- Needed: 200,000 a year, two for each pair of hand pincers. Each gives the palm or fingers a soft hold on a steel handle.
- The handle, measured from its free end: 9.3 mm wide and 8.1 mm thick at 88 mm, 8.3 × 7.6 mm at 75 mm, 6.3 × 5.2 mm at 16 mm, then a round tip 4.5 mm thick. Its corners have a radius of 1.2 mm. The widths are taken at mid-thickness; from there the sides draft inwards by 5° to both faces. A sunken panel in one face, 5 mm wide and 0.9 mm deep, comes from the joint and ends 82 mm from the free end.
- It is a black, dry, unmachined forging, so its size scatters a little. Ahead of 89 mm it swells towards the joint.
- Cover at least 80 mm of it.
- With the tool shut, the two bare handles are 22 mm apart at the narrowest covered place; 18 mm must remain for the fingers.
- The hardest squeeze is 760 N, spread over some 400 mm². The cover must not slide off.
- Indoor use, no electrical rating.

The squeeze comes to 760 / 400 = 1.9 MPa, which the steel inside carries, so the cover can be thin and soft. Plasticised PVC stretches over the forging's scatter. I mould it as a sleeve and glue it on, with 0.05 mm left all round for the glue.

The wall is about 1.15 mm, which leaves 20 mm between the handles. On the outer side it thickens to about 2 mm near the tip, where the palm presses. Outer corners of 2.6 mm radius suit the hand, and the mouth thins to a lip over its last 2 mm.

The sleeve is 89 mm long, so its core is slender and would bend if held at one end only. A pin holds the tip as well. The 2 mm hole it leaves lets the air out as the sleeve goes on. A shallow dent marks one face near the mouth, where the sleeve lies over the panel's end.

The model, in FreeCAD:

```python
"""Grip. The origin is on the joint's axis, at the middle of the handle's thickness; the handle's free end is at x = TIP_X."""

import math
import FreeCAD as App
import Part
from FreeCAD import Vector

TIP_X, TIP_Y, TIP_T = 125.5, 17.5, 4.5  # the steel tapers inside the grip
LEVER = [
    (-21, -7.6, -6.2), (-32.4, -0.3, 2.9), (-10.3, -5.5, 25), (-21.5, -11.3, 12.6),  # the forged jaw: eye, tip, front, back
    (0, -20.5, -8.8), (-1.5, 1, 12.2), (24.5, -3.2, -12.8),  # neck, boss, crotch
    (54, -107.7, -120), (109, 54.2, 40), (TIP_X - 2.1, TIP_Y, 2.1), (110, -29.5, 50),  # the handle inside its grip
    (8.5, 18.4, 2.1), (-4.5, 19.5, -9.4), (-1.5, -0.3, 9.7),  # shoulder, its hollow, boss
]
DRAFT, EDGE_R = 5, 1.2
HANDLE_T = 8.2
RAMP_TO = 35
EDGE_LENGTH = 21
GRIP_FROM, GRIP_R, LIP_T, LIP_LENGTH = 37.5, 2.6, 0.6, 2
GRIP_WALL, GLUE = 1.2, 0.05
GRIP = [(30, 15.4, 5.1), *LEVER[7:10], (110, -28.7, 50)]  # the handle's outline, a little fuller toward the tip on the palm's side
VENT_D = 2  # left by the pin that holds the core's tip; it lets the air out as the grip goes on
DENT_AT, DENT_R, DENT_DEPTH = (40, 16), 8, 0.45  # where the grip sinks over the panel's end
MIDDLE = EDGE_LENGTH / 2
FAR = 150  # past every face of a half


def drafted(circles, grow, height):
    """The drafted solid around a row of circles, along their common tangents."""
    following = circles[1:] + circles[:1]
    angles = [
        math.atan2(v - y, u - x) - math.acos((r - s) / math.hypot(u - x, v - y))
        for (x, y, r), (u, v, s) in zip(circles, following)
    ]

    def point(circle, a, z):
        x, y, r = circle
        r += grow - z * math.tan(math.radians(DRAFT))
        return Vector(x + r * math.cos(a), y + r * math.sin(a), z)

    faces, bottom, top = [], [], []
    for circle, after, a, b in zip(circles, following, angles[-1:] + angles[:-1], angles):
        x, y, r = circle
        way = math.copysign(1, r)  # a negative radius makes a hollow
        turn = (way * (b - a)) % (2 * math.pi)
        slant = Part.LineSegment(point(circle, a, 0), point(circle, a, height)).toShape()
        faces.append(slant.revolve(Vector(x, y, 0), Vector(0, 0, way), math.degrees(turn)))
        faces.append(Part.Face(Part.makePolygon([
            point(circle, b, 0), point(after, b, 0),
            point(after, b, height), point(circle, b, height), point(circle, b, 0),
        ])))
        for edges, z in ((bottom, 0), (top, height)):
            middle = point(circle, a + way * turn / 2, z)
            edges.append(Part.Arc(point(circle, a, z), middle, point(circle, b, z)).toShape())
            edges.append(Part.LineSegment(point(circle, b, z), point(after, b, z)).toShape())
    faces += [Part.Face(Part.Wire(bottom)), Part.Face(Part.Wire(top))]
    return Part.Solid(Part.Shell(faces))


def handle_z(x):
    """Half the thickness of the handle's steel."""
    return (HANDLE_T + (TIP_T - HANDLE_T) * (x - RAMP_TO) / (TIP_X - RAMP_TO)) / 2


def half_handle(circles, grow, edge_r):
    """The half above the parting of a handle of that outline behind the grip's mouth, grown all round."""
    near, far = handle_z(GRIP_FROM) + grow, handle_z(FAR) + grow
    profile = Part.makePolygon([
        Vector(GRIP_FROM, -FAR, -near),
        Vector(FAR, -FAR, -far),
        Vector(FAR, -FAR, far),
        Vector(GRIP_FROM, -FAR, near),
        Vector(GRIP_FROM, -FAR, -near),
    ])
    bar = Part.Face(profile).extrude(Vector(0, 2 * FAR, 0))
    half = drafted(circles, grow, MIDDLE + 1).common(bar)
    top = max(half.Faces, key=lambda f: f.CenterOfMass.z)
    edges = sorted(top.Edges, key=lambda e: e.CenterOfMass.x)[1:]  # all but the one at the mouth
    return half.makeFillet(edge_r, edges)


def both_halves(half):
    """A half joined to its mirror image below the parting."""
    return half.fuse(half.mirror(Vector(0, 0, 0), Vector(0, 0, 1))).removeSplitter()


def bore():
    """The inside of a grip, with the vent running on past its tip."""
    vent = Part.makeCylinder(VENT_D / 2, 4 * VENT_D, Vector(TIP_X - 2 * VENT_D, TIP_Y, 0), Vector(1, 0, 0))
    return both_halves(half_handle(LEVER, GLUE, EDGE_R + GLUE)).fuse(vent)


def sleeve():
    """The outside of a grip; it thins to a lip at its mouth."""
    half = half_handle(GRIP, GRIP_WALL, GRIP_R)
    mouth = min(half.Faces, key=lambda f: f.CenterOfMass.x)
    rim = max(mouth.Edges, key=lambda e: e.CenterOfMass.z)  # the chamfer follows the tangent edges from here
    # makeChamfer() takes its first length on the edge's first face in the solid
    first = next(f for f in half.Faces if any(rim.isSame(e) for e in f.Edges))
    lengths = (GRIP_WALL - LIP_T, LIP_LENGTH)
    if not first.isSame(mouth):
        lengths = lengths[::-1]
    grip = both_halves(half.makeChamfer(*lengths, [rim]))

    dent_z = DENT_DEPTH - DENT_R - GRIP_WALL - handle_z(DENT_AT[0])
    return grip.cut(Part.makeSphere(DENT_R, Vector(*DENT_AT, dent_z), Vector(0, -1, 0)))


result = sleeve().cut(bore())
Part.show(result)
```
